Needed: the plate with which a track carriage meets its end buffers, one design for both ends, 200 a year.

Heights are from the floor, widths from the track's centreline.
- Two round buffers, 125 in diameter with 10 mm edge radii, centred at ±160 and 211 high. Together they push with up to 80 kN.
- Left end: the plate lies against a cross bar whose lower edge is at 277. Nothing supports it below that.
- Right end: it closes a shelf (346 to 365 high), two gussets at ±128 from 180 upward, and two ribs at ±325, 19 thick, from 290 upward.
- It passes over bed plates that reach 152 high. On one side it passes a rack, whose teeth begin 256 from the centreline and lie 198 to 236 high. Rails beyond ±360 reach 273.
- The carriage frame is mild steel.

The left end decides the thickness. There the buffers press 66 mm below the bar that holds the plate. With 461 mm of width and 19.05 mm of thickness, bending at the bar's edge is 80 kN × 66 mm / 27,900 mm³ = 190 MPa. At this thickness S235 yields at 225, so it holds, with a modest margin.

The lower part is ±230.5 mm wide, 8 mm past the buffers and 25 mm short of the rack. Its lower edge is at 158, which clears the bed plates by 6 mm. The buffers hang lower, but their flat faces end at 158.5, so the plate still covers them.

Above 284 mm the plate widens to ±341 to close the two ribs, with 6 mm left outside each for a weld. That step also passes over the rack.

It is one flat laser-cut outline with rounded corners, symmetrical, so it fits either end. S235 suits welding to the frame.

The part in CadQuery (millimetres):

```python
"""Striker plate, lying flat: x is the width from the track's centreline, y the height from the floor."""

import cadquery as cq

BUFFER_D = 125
BUFFER_Y = 160
SHELF_T = 19.05
SHELF_Z = 365
SHELF_RIB_Y = 325
SHELF_RIB_Z = 290
STRIKER_LOW = 158

lobe, ear = BUFFER_Y + BUFFER_D / 2 + 8, SHELF_RIB_Y + 16
step = SHELF_RIB_Z - 6
right = [(lobe, STRIKER_LOW), (lobe, step), (ear, step), (ear, SHELF_Z)]
inner_corners = cq.selectors.BoxSelector((-lobe - 1, step - 1, -1), (lobe + 1, step + 1, SHELF_T + 1))

plate = (
    cq.Workplane("XY")
    .polyline(right + [(-u, v) for u, v in right[::-1]])
    .close()
    .extrude(SHELF_T)
    .edges("|Z").edges(inner_corners).fillet(12)
    .edges("|Z and <Y").fillet(30)
    .edges("|Z and (<X or >X)").fillet(8)
)

result = plate
```
